It holds a stepper motor below a pump shaft and sets the tension of the belt between them. Positions are from the pump's axis: x away from the unit's middle, y up, in mm.

- Three pillars, 8 in diameter and tapped M4, end in one plane at (-28, 38), (-28, -38) and (44, -38).
- Motor: NEMA 17, with four M3 threads on a 31 square and a pilot 22 in diameter, 2 high. Its axis belongs at (0, -39.5), adjustable by 1.5 up and down.
- The pump's pulley, 38 in diameter, ends 3 in front of the pillars' ends.
- Belt pull: up to 60 N. Motor: 0.29 kg.
- The unit has two pumps, the left one a mirror image of the right. 80 plates a year.

Moving the motor on its own would need four slots close round the pilot. I fix the motor and let the whole plate slide instead: three upright slots, 4.5 mm wide with 3 mm between their end centres, give the 1.5 mm either way.

The plate is 3 mm aluminium, so the 2 mm pilot stays within its thickness, in a 22.2 mm hole. The outline wraps the pillars and the lower motor screws with a 7 mm radius, which leaves 3.25 mm beyond the slots' ends.

Everything is cut square through, with no bends or countersinks. The same blank turned over therefore serves the mirrored pump, and 80 a year come from one laser program. It is deburred and left uncoated.

The model, in CadQuery:

```python
"""Motor plate. The motor hangs below the pump's axis; the plate slides on its three slots to tension the belt."""

import cadquery as cq

SIDES = (-1, 1)
PILLARS = [(-28, 38), (-28, -38), (44, -38)]
BELT_CENTRES = 39.5
BELT_TAKE_UP = 1.5
MOTOR_HOLES = 31
MOTOR_PILOT = 22
MOTOR_PLATE_T = 3
MOTOR_EAR_R = 7
CLEAR = {3: 3.4, 4: 4.5, 5: 5.5}
MOTOR_SCREWS = [(x * MOTOR_HOLES / 2, y * MOTOR_HOLES / 2) for x in SIDES for y in SIDES]

half = MOTOR_HOLES / 2
plate = (
    cq.Workplane("XY")
    .polyline([*PILLARS[:2], (-half, -BELT_CENTRES - half), (half, -BELT_CENTRES - half), PILLARS[2]])
    .close()
    .offset2D(MOTOR_EAR_R, "arc")
    .pushPoints(PILLARS)
    .slot2D(2 * BELT_TAKE_UP + CLEAR[4], CLEAR[4], 90)
    .pushPoints([(0, -BELT_CENTRES)])
    .circle(MOTOR_PILOT / 2 + 0.1)
    .pushPoints([(x, y - BELT_CENTRES) for x, y in MOTOR_SCREWS])
    .circle(CLEAR[3] / 2)
    .extrude(MOTOR_PLATE_T / 2, both=True)
)

result = plate
```
